Background: a coil spring pushes a round follower upward against a cam and so balances a lid. As the cam turns it drags the follower sideways, with up to about 40 N. When the lid opens past its working range the cam leaves, and something must stop the follower against 185 N of spring force.

Requirements, with heights above the bench and distances from the follower's vertical axis:
- The follower has a 16 mm neck above a 25 mm flange. The flange's top is at 266.4 mm in the highest working position and must be stopped within 2 mm above that.
- Two M4 tie rods, 18 mm in front of and behind the axis, end at 274.5 mm and carry the stopping force down to the spring's seat.
- The instrument's rear panel has its inner face 83 mm behind the axis, with M4 screws 8 mm to either side at height 255 mm.
- 1,500 a year, indoors.

One bent bracket can do both jobs: steady the neck and stop the flange. It is 2 mm galvanised DX51D, 32 mm wide, laser cut with a single bend, and needs no further finish.

The neck runs in a 16.5 mm hole, so it has 0.25 mm of play all round. The 25 mm flange can't pass. The plate's underside is at 268 mm, which stops the follower 1.6 mm above its working position.

Nuts on the tie rods grip the plate from both sides, so the 185 N stays between rods and spring. Each rod takes about 92 N. Across the hole 15.5 mm of width is left: 92 × (18 − 6.6) = 1,050 N·mm over 10.3 mm³ gives about 100 MPa.

The cam's sideways drag runs along the plate to a 23 mm leg, screwed flat to the rear panel.

The part in CadQuery (millimetres):

```python
"""Follower guide. Takes the cam's sideways drag on the follower, and stops the follower when the cam leaves it.

Drawn where it sits in the instrument: Z is the height above the bench, Y runs toward the rear,
and the follower's axis stands at X = POST_X = -98, Y = CAM_Y = 412.
"""

import cadquery as cq

SIDES = (1, -1)
DEEP = 495
CLEAR = {2: 2.4, 2.5: 2.9, 3: 3.4, 4: 4.5}
CAM_X = -92
CAM_T = 12
CAM_Y = 412
POST_X = CAM_X - CAM_T / 2
GUIDE_Z, GUIDE_SCREWS = 270, [(POST_X + s * 8, 255) for s in SIDES]
TIE_RODS = [(POST_X, CAM_Y + s * 18) for s in SIDES]  # they keep the lift spring captive

t = 2
width, leg = 32, 23

# A plate, a right-angle bend of radius t and its leg.
part = (
    cq.Workplane("YZ", origin=(POST_X, 0, 0))
    .moveTo(CAM_Y - 24, GUIDE_Z)
    .lineTo(DEEP - 2 * t, GUIDE_Z)
    .tangentArcPoint((DEEP, GUIDE_Z - 2 * t), relative=False)
    .lineTo(DEEP, GUIDE_Z - leg)
    .lineTo(DEEP - t, GUIDE_Z - leg)
    .lineTo(DEEP - t, GUIDE_Z - 2 * t)
    .tangentArcPoint((DEEP - 2 * t, GUIDE_Z - t), relative=False)
    .lineTo(CAM_Y - 24, GUIDE_Z - t)
    .close()
    .extrude(width / 2, both=True)
)

top = cq.Workplane("XY", origin=(0, 0, GUIDE_Z))
back = cq.Workplane("XZ", origin=(0, DEEP, 0))
part = part.cut(top.center(POST_X, CAM_Y).circle(16.5 / 2).extrude(-t))
part = part.cut(top.pushPoints(TIE_RODS).circle(CLEAR[4] / 2).extrude(-t))
part = part.cut(back.pushPoints(GUIDE_SCREWS).circle(CLEAR[4] / 2).extrude(t))

result = part
```
